Front end of a 75 mm square servo motor: the drive hangs on the machine by this piece. Datum: the mounting face; distances run back from it.

- Machine: pilot bore 28 mm; four M5 screws on a 50 mm circle, at top, bottom and sides.
- Motor housing: starts at 10 mm. Its bore is 65 mm, chamfered 1.4 for a 1 mm O-ring; four M4 threads, 10 deep, stand on a 53 mm square.
- Bearing 6002 (outside 32): from 5 to 14 mm, held both ways; its inner ring is 20.4 across.
- Shaft seal: 15 x 21 x 3, fitted from the front.
- Windings begin at 22.5 mm.
- Load: 378 N on the bearing, 4 N m, a drive of 3 kg.
- Width limit: 85 mm.
- Hosed down; the M5 holes must not lead inside.
- 3,000 a year.

Pilot, seal, bearing and housing share one axis, so the piece is turned, from a sawn slug of 6061-T6. Bearing seat, seal seat and rear spigot are cut in one chucking. Four flats then make it 75 mm square, with the corners left round at 92 mm.

The rear spigot is 64.92 mm across and 4 mm long, and solid out from the bearing's hub. That gives 14 mm of metal behind the mounting face. The M5 holes, with 9 mm of thread, end at 11.4 mm, so 2.6 mm still closes them.

The bearing stops against a shoulder at 5 mm and is locked by a circlip groove behind 14 mm. The hub runs on to 17 mm to back that groove, 5.5 mm short of the windings. A 27 mm recess in front clears the inner ring.

The housing screws sit in counterbores 5.5 mm deep. Their 4 mm heads stay below the mounting face, over a 4.5 mm floor.

The model, in CadQuery:

```python
"""C front flange."""

import math
import cadquery as cq

DRILL_POINT, MOUTH = 140, 0.3

BORE_CLIPS = {32: (33.7, 1.2, 3.2)}  # DIN 472
WIDE_SLIP = 0.08


def bore_groove(d, z):
    """Rows, going up, of the groove for a circlip that hangs under z."""
    groove, thick, _ = BORE_CLIPS[d]
    return [(d, z - thick - 0.1), (groove, z - thick - 0.1), (groove, z), (d, z)]


STATOR_SHOULDER = 0.5
C_SIDE = 75
C_CORNER_D = 92
C_FLANGE_L = 10
C_NECK = 66 - 2 * STATOR_SHOULDER
C_BOSS_D = 28
C_BOSS_L = 2
C_SPIGOT_L = 4
C_BEARINGS = (-14, -108.5)
C_FRONT_EDGE, C_REAR_EDGE = 0.5, 0.3  # the flange's edges are broken all round
C_FLANGE = [(21, C_BOSS_L, 0.5), (C_BOSS_D, C_BOSS_L, 0.5), (C_BOSS_D, 0), (C_CORNER_D, 0, C_FRONT_EDGE), (C_CORNER_D, -C_FLANGE_L, C_REAR_EDGE),
            (C_NECK - WIDE_SLIP, -C_FLANGE_L), (C_NECK - WIDE_SLIP, -C_FLANGE_L - C_SPIGOT_L, 0.5), (40, -C_FLANGE_L - C_SPIGOT_L), (40, -17, 0.3), (32, -17, 0.5),
            *bore_groove(32, C_BEARINGS[0]), (32, -5), (27, -5), (27, -3.5), (21, -3.5)]

# M5 mounting threads
MOUNT_D, MOUNT_PITCH, MOUNT_DEPTH = 5, 0.8, 9
MOUNT_CIRCLE = 50

# Counterbored holes for the M4 tie screws
TIE_D, TIE_HEAD_D, TIE_HEAD_L = 4.5, 7.5, 5.5
TIE_SPACING = 53


def broken(rows):
    """(radius, z) points of a turned outline, with its chamfers."""
    points = [cq.Vector(row[0] / 2, row[1]) for row in rows]
    out = []
    for k, (row, p) in enumerate(zip(rows, points)):
        out += [p + (points[n % len(points)] - p).normalized() * row[2] for n in (k - 1, k + 1)] if len(row) > 2 else [p]
    return [(p.x, p.y) for p in out]


def turned(rows):
    return cq.Workplane("XZ").polyline(broken(rows)).close().revolve(360, (0, 0, 0), (0, 1, 0))


half = C_SIDE / 2
flat = (
    cq.Workplane("XZ")
    .polyline([(half - C_FRONT_EDGE, 0), (half, -C_FRONT_EDGE), (half, C_REAR_EDGE - C_FLANGE_L), (half - C_REAR_EDGE, -C_FLANGE_L),
               (C_SIDE, -C_FLANGE_L), (C_SIDE, 0)])
    .close()
    .extrude(half, both=True)
)

piece = turned(C_FLANGE)
for k in range(4):
    piece = piece.cut(flat.rotate((0, 0, 0), (0, 0, 1), 90 * k))

# Tapped holes, with the core drilled two pitches deeper than the thread
core = MOUNT_D - MOUNT_PITCH
drilled_depth = MOUNT_DEPTH + 2 * MOUNT_PITCH
point = core / 2 / math.tan(math.radians(DRILL_POINT / 2))
thread = turned([(0, 0), (MOUNT_D + 2 * MOUTH, 0), (MOUNT_D, -MOUTH), (MOUNT_D, -MOUNT_DEPTH),
                 (core, -MOUNT_DEPTH), (core, -drilled_depth), (0, -drilled_depth - point)]).val()
piece = piece.cut(
    cq.Workplane("XY")
    .polarArray(MOUNT_CIRCLE / 2, 0, 360, 4)
    .eachpoint(lambda loc: thread.moved(loc))
)

# Tie screw holes, with chamfered mouths
piece = (
    piece.copyWorkplane(cq.Workplane("XY"))
    .rarray(TIE_SPACING, TIE_SPACING, 2, 2)
    .cboreHole(TIE_D, TIE_HEAD_D, TIE_HEAD_L)
)
piece = (
    piece.edges()
    .filter(lambda e: e.geomType() == "CIRCLE" and abs(e.radius() - TIE_HEAD_D / 2) < 1e-4 and abs(e.Center().z) < 1e-4)
    .chamfer(MOUTH)
)

result = piece
```
